A micro servo tilts a drone's camera through one pair of gears; this is the gear on the servo. Datum: the servo's output axis, with distances along it from the drone's mid-plane, in mm.

- Servo output: 15 serrations, 3.4 over the tips and 2.9 at the roots, from the servo's face at 4.5 to its end at 7.2. An M1.6 screw, head 3.2 across, threads into it.
- Camera's gear sector: cut as a 44-tooth wheel, module 0.5, 20° pressure angle, from 6.2 to 8.0. Its axis is 17.5 away, and the line to it falls 10° from level toward the nose.
- Motion: the camera turns 90°; the servo has 180° and should keep at least 10° spare at each end.
- Load: 9 mN m when the servo stalls.
- Runs dry, with no grease.
- Needed: 200,000 a year.

Centre distance and module leave 2 × 17.5/0.5 − 44 = 26 teeth. The servo then turns 90 × 44/26 = 152°, with 14° spare at each end.

Dry running points to acetal, injection moulded with its teeth in one half of the mould. A stall puts 9/6.5 = 1.4 N on the teeth, and 1.4 ÷ (1.8 × 0.5 × 0.35) = 4 MPa at a root, so plastic is ample. The teeth are 2.2 mm wide, 0.2 mm beyond the sector on both sides, so a small shift along the axis loses no contact. They are thinned for 0.12 mm of backlash in the pair.

A hub 5.4 mm across reaches back toward the servo so that the serrations engage over most of their length. It stops 0.3 mm short of the servo's face and doesn't rub. The socket has 0.05 mm a side. A 1 mm web beyond it, with a 1.8 mm hole, takes the screw's clamp.

The part in CadQuery (millimetres):

```python
"""Pinion."""

import math
import cadquery as cq

DRAFT = 1
PLAY = 0.1
MODULE = 0.5
PINION_TEETH = 26
BACKLASH = 0.12
MESH_ANGLE = 10
PINION_X = (6, 8.2)
SERVO_COVER = 4.5
SPLINE, SPLINE_ROOT, SPLINE_TEETH, SPLINE_END = 3.4, 2.9, 15, 7.2  # the servo's serrations


def level(z):
    return cq.Workplane("XY", origin=(0, 0, z))


def polar(r, angle):
    return r * math.cos(math.radians(angle)), r * math.sin(math.radians(angle))


def boss(d, root, tip, draft=DRAFT):
    """A round post along z, d across at its tip."""
    wide = d / 2 + abs(tip - root) * math.tan(math.radians(draft))
    return cq.Workplane(obj=cq.Solid.makeCone(wide, d / 2, abs(tip - root), cq.Vector(0, 0, root), cq.Vector(0, 0, tip - root)))


def bore(d, mouth, end, lead=0.25):
    """A hole along z with a lead-in at its mouth."""
    way = math.copysign(1, end - mouth)
    outline = [(0, mouth), (d / 2 + lead, mouth), (d / 2, mouth + way * lead), (d / 2, end), (0, end)]
    return cq.Workplane("XZ").polyline(outline).close().revolve(360, (0, 0), (0, 1))


def gear_outline(plane, teeth, first):
    """Involute teeth as a closed outline; the first one's middle lies at that angle."""
    pitch = MODULE * teeth / 2
    base, root, tip = pitch * math.cos(math.radians(20)), pitch - 1.25 * MODULE, pitch + MODULE

    def unwound(r):
        return math.sqrt(max(r * r / base / base - 1, 0)) - math.acos(min(base / r, 1))

    def at(r, k, side):
        half = (math.pi * MODULE - BACKLASH) / 4 / pitch + unwound(pitch) - unwound(r)
        return polar(r, first + 360 * k / teeth + side * math.degrees(half))

    line = plane.moveTo(*at(root, 0, -1))
    for k in range(teeth):
        if k > 0:
            line = line.lineTo(*at(root, k, -1))
        line = (
            line.lineTo(*at(base, k, -1))
            .threePointArc(at(pitch, k, -1), at(tip, k, -1))
            .lineTo(*at(tip, k, 1))
            .threePointArc(at(pitch, k, 1), at(base, k, 1))
            .lineTo(*at(root, k, 1))
        )
    return line.close()


def spline_outline(more):
    return [polar((SPLINE_ROOT if k % 2 else SPLINE) / 2 + more, 180 * k / SPLINE_TEETH) for k in range(2 * SPLINE_TEETH)]


def make_pinion():  # z runs along the servo's output axis from the drone's mid-plane; x points to the tail and y up
    serrations = level(SPLINE_END).polyline(spline_outline(PLAY / 2)).close().extrude(SERVO_COVER - SPLINE_END)
    return (
        gear_outline(level(PINION_X[0]), PINION_TEETH, MESH_ANGLE + 180)
        .extrude(PINION_X[1] - PINION_X[0])
        .union(boss(SPLINE + 2, PINION_X[0], SERVO_COVER + 0.3))
        .cut(serrations)
        .cut(bore(1.8, PINION_X[1], SPLINE_END, 0.1))
        .cut(bore(SPLINE_ROOT, SERVO_COVER + 0.3, SERVO_COVER + 0.8, 0.4))
    )


result = make_pinion()
```
